- Upright plate of a moving gantry bridge; carries a linear stage on its front.
- Datum: middle of the front face; X along the bridge, Y up, Z forward, along the bridge's travel.
- Feet: 125 mm wide, centred at X ±360, tops at Y −87.5; screw holes 20 mm either side of each centre.
- Stage: flat base 622 × 125 mm, centred, with a 6 mm pin hole at X −200, Y 50. Its eight clamps have M6 screws at Y ±78.5, X ±42.5, ±92.5, ±192.5 and ±242.5.
- Gussets behind: X ±303.75 and ±398, M6 threads at Y −77.5, −2.5 and 72.5.
- A cable tray and four cable clips hang on the back, on M4 screws: the tray's at Y −71, X −115, 45 and 205; the clips' at Y −40, X −225, −85, 55 and 195.
- Earth: a lead from the stage's base ends on the front, under an M3 screw at X 170, Y −75. The plate itself is earthed through the feet's screws.
- Loads: 170 N weight. Emergency stops bring 3.4 kN along Z at mid-span, or 3.3 kN along X from the stage.
- 60 a year.

Stood on edge, a 12.5 × 175 mm section of 6061-T6 hardly sags: 170 N at the middle of 720 mm gives about 0.003 mm. It is milled from plate and anodised, with its threads masked: the stage's earth passes through them to the feet's screws. The 845 mm length ends flush with the feet, and the height leaves 6 mm of edge beyond the clamps' threaded holes.

The weak direction is Z. A notch 45 mm wide and 20 mm deep in the top edge leaves 155 mm of height at mid-span. If the plate took the stop alone, it would see 3,400 × 720 / 4 / (155 × 12.5² / 6) = 152 MPa there, against a yield of about 275. The stage's base stiffens it further.

Clamps hold the stage by friction, so a pressed 6 mm pin takes the thrust along X: 3,300 / (6 × 10) = 55 MPa on its hole, on average.

The gussets' screws enter from the front. Some lie under the stage's base, so all heads are sunk 7 mm. The top edge has ten M6 threads.

CAD program (build123d, mm):

```python
"""Bridge plate. The origin is the middle of its front face: z = 0 is its front, +Y its top edge."""

from functools import cache
from build123d import *

CUTTER_R = 3.5
DOWEL_FIT = 0.02  # a dowel's hole is reamed so much under its size in one piece, and over it in the other
BASE_W = 125
SIDE = BASE_W / 2
BED_HOLE_Y = 50
BED_DOWEL_X = 200
SADDLE_TOP = 70
GRID = 25  # half the pitch of the clamps' threaded holes
STAGE_X = 360
PLATE_T = 12.5
FOOT_TOP = SADDLE_TOP + PLATE_T
BRIDGE_L = 2 * STAGE_X + BASE_W
BRIDGE_H = 175
CROSS_Z = FOOT_TOP + BRIDGE_H / 2
NOTCH_W, NOTCH_H = 45, 20
TOP_HOLE_X = (135, 185, 260, 335, 410)
SOLE_SCREW_X, M6_SINK = (-20, 20), 7
BRIDGE_EARTH_AT = (170, -75)
CROSS_DOWEL_AT = (-BED_DOWEL_X, BED_HOLE_Y)  # its pin takes the emergency stops' thrust off the stage's clamps
GUSSET_X = (STAGE_X - SIDE + PLATE_T / 2, 398)
GUSSET_R = 6
GUSSET_SCREW_Z = (10, 85, 160)
TOE_X = (67.5, 217.5)
TOE_SCREW_Y = 16
CLAMP_HOLE_X = [TOE_X[0] - GRID + 2 * GRID * k for k in range(5)]
TRAY_SCREW_X, TRAY_SCREW_Z = (-115, 45, 205), 99
CLIP_X, CLIP_Z = (-225, -85, 55, 195), 130
PITCH = {2.5: 0.45, 3: 0.5, 4: 0.7, 5: 0.8, 6: 1, 10: 1, 12: 1, 17: 1}
CLEAR = {2.5: 2.7, 3: 3.4, 4: 4.5, 5: 5.5, 6: 6.6}
COUNTERBORE = {3: 6.5, 4: 8, 5: 10, 6: 11}
BOTH = (-1, 1)
PY = (0, 1, 0)
NY = (0, -1, 0)
UP = (0, 0, 1)


def span(size, middle=0):
    return middle - size / 2, middle + size / 2


def paired(values):
    return sorted(s * v for v in values for s in BOTH)


def facing(way, points):
    """Places at the points, with their z along way."""
    return [Location(Plane(p, z_dir=way)) for p in points]


def slab(x, y, z, mode=Mode.ADD):
    with Locations((sum(x) / 2, sum(y) / 2, sum(z) / 2)):
        Box(abs(x[1] - x[0]), abs(y[1] - y[0]), abs(z[1] - z[0]), mode=mode)


def pad(plane, u, v, w, radius, mode=Mode.ADD):
    """A rectangle u by v with round corners on the plane, extruded from w[0] to w[1]."""
    with BuildSketch(plane.offset(w[0])) as outline:
        with Locations((sum(u) / 2, sum(v) / 2)):
            RectangleRounded(u[1] - u[0], v[1] - v[0], radius)
    extrude(outline.sketch, amount=w[1] - w[0], dir=plane.z_dir, mode=mode)


def pocket(plane, u, v, w, radius=CUTTER_R):
    pad(plane, u, v, w, radius, Mode.SUBTRACT)


@cache
def turned(*outline):
    """A solid of (radius, z) corners about z."""
    with BuildPart() as part:
        with BuildSketch(Plane.XZ):
            Polygon((0, outline[0][1]), *[c for c in outline if c[0]], (0, outline[-1][1]), align=None)
        revolve(axis=Axis.Z)
    return part.part


def bore(face, points, *outline, mode=Mode.SUBTRACT):
    shape = turned(*outline)
    with Locations(*facing(face, points)):
        add(shape, mode=mode)


def drill(face, points, d, depth, blind=False):
    """Holes in the face that looks along `face`; a blind one ends in the drill's point."""
    bore(face, points, (d / 2, 0), (d / 2, -depth), (0, -depth - 0.3 * d * blind))


def tap(face, points, d, depth):
    """Blind threads, drilled three pitches deeper."""
    core, drilled = (d - PITCH[d]) / 2, depth + 3 * PITCH[d]
    bore(face, points, (d / 2, 0), (d / 2, -depth), (core, -depth), (core, -drilled), (0, -drilled - 0.6 * core))


def counterbore(face, points, d, sink, depth):
    bore(face, points, (COUNTERBORE[d] / 2, 0), (COUNTERBORE[d] / 2, -sink), (CLEAR[d] / 2, -sink), (CLEAR[d] / 2, -depth))


top, middle = BRIDGE_H / 2, -PLATE_T / 2
with BuildPart() as part:
    slab(span(BRIDGE_L), span(BRIDGE_H), (-PLATE_T, 0))
    pocket(Plane.XY, span(NOTCH_W), span(2 * NOTCH_H, top), (-PLATE_T, 0), GUSSET_R)
    counterbore(UP, [(x, z - top, 0) for x in paired(GUSSET_X) for z in GUSSET_SCREW_Z], 6, M6_SINK, PLATE_T)
    drill(UP, [(x, s * (SIDE + TOE_SCREW_Y), 0) for x in paired(CLAMP_HOLE_X) for s in BOTH], 6, PLATE_T)
    tap(PY, [(x, top, middle) for x in paired(TOP_HOLE_X)], 6, 10)
    tap(NY, [(e * STAGE_X + x, -top, middle) for e in BOTH for x in SOLE_SCREW_X], 6, 12)
    drill(UP, [(x, z - CROSS_Z, 0) for xs, z in ((TRAY_SCREW_X, TRAY_SCREW_Z), (CLIP_X, CLIP_Z)) for x in xs], 4, PLATE_T)
    drill(UP, [(*BRIDGE_EARTH_AT, 0)], 3, PLATE_T)  # earth terminal
    drill(UP, [(*CROSS_DOWEL_AT, 0)], 6 - DOWEL_FIT, PLATE_T)

result = part.part
```
